- Needed: 60,000 a year, one for each bus reversing lamp.
- Seals the back of the lamp to a painted steel panel against rain and road spray, -40 to +40 °C.
- All positions are from the lamp's axis. The lamp's back is 180 mm across and stops 2 mm off the panel.
- The panel has a 60 mm cut-out, through which the lamp's 35 mm cup passes.
- Four bosses, 12.6 mm at most, reach through to the panel on a 156 mm circle, 90° apart.
- At one boss a brass earth strap, 16 mm wide, must touch the panel. It covers the stretch from 66.4 to 85.5 mm from the axis.
- The lamp's back presses on a flat face out to 60 mm radius, on ribs round the bosses, and on a rim wall from 87.8 to 89.8 mm.
- It must stay on the lamp while the fitter offers it up.

The gap is 2 mm and panels are not quite flat, so I use closed-cell foam 3 mm thick, squeezed by a third. Self-adhesive sheet stays on the lamp during fitting, and a steel-rule die cuts the whole outline in one stroke.

The outside follows the lamp at 180 mm. The bore is 100 mm: 20 mm clear of the cut-out's edge all round, with 10 mm of foam still under the lamp's flat face.

Four 12.6 mm holes fit closely round the bosses. At the earth strap the hole opens into a window 16.6 mm wide, from 65.9 to 85.8 mm out, so no foam gets between brass and panel. The narrowest web, outside the window's corners, is 3.8 mm, and the rim wall presses on it.

The part in FreeCAD (millimetres):

```python
"""Mounting pad."""

import FreeCAD as App
import Part
from FreeCAD import Vector

LAMP_D = 180
MOUNT_PCD = 156
BOSS_D = 12.6  # the lamp's bosses at their widest, and the pad's holes for them
PLAY = 0.3  # at least, between the strap and each edge of its window in the foam
PAD_T = 3
PAD_BORE = 100
STRAP_W = 16
STRAP_T = 0.5
STRAP_DIVE = 66.7
STRAP_REACH = 85.5


def pad_window():
    """Corners of the window in which the strap's eye meets the vehicle's panel."""
    side, near, far = STRAP_W / 2 + PLAY, STRAP_T + PLAY - STRAP_DIVE, -STRAP_REACH - PLAY
    return [Vector(side, near), Vector(-side, near), Vector(-side, far), Vector(side, far)]


pad = Part.makeCylinder(LAMP_D / 2, PAD_T)
pad = pad.cut(Part.makeCylinder(PAD_BORE / 2, PAD_T))

r = MOUNT_PCD / 2
for x, y in [(r, 0), (0, r), (-r, 0), (0, -r)]:
    pad = pad.cut(Part.makeCylinder(BOSS_D / 2, PAD_T, Vector(x, y, 0)))

corners = pad_window()
window = Part.Face(Part.makePolygon(corners + corners[:1]))
pad = pad.cut(window.extrude(Vector(0, 0, PAD_T)))

result = pad
Part.show(result)
```
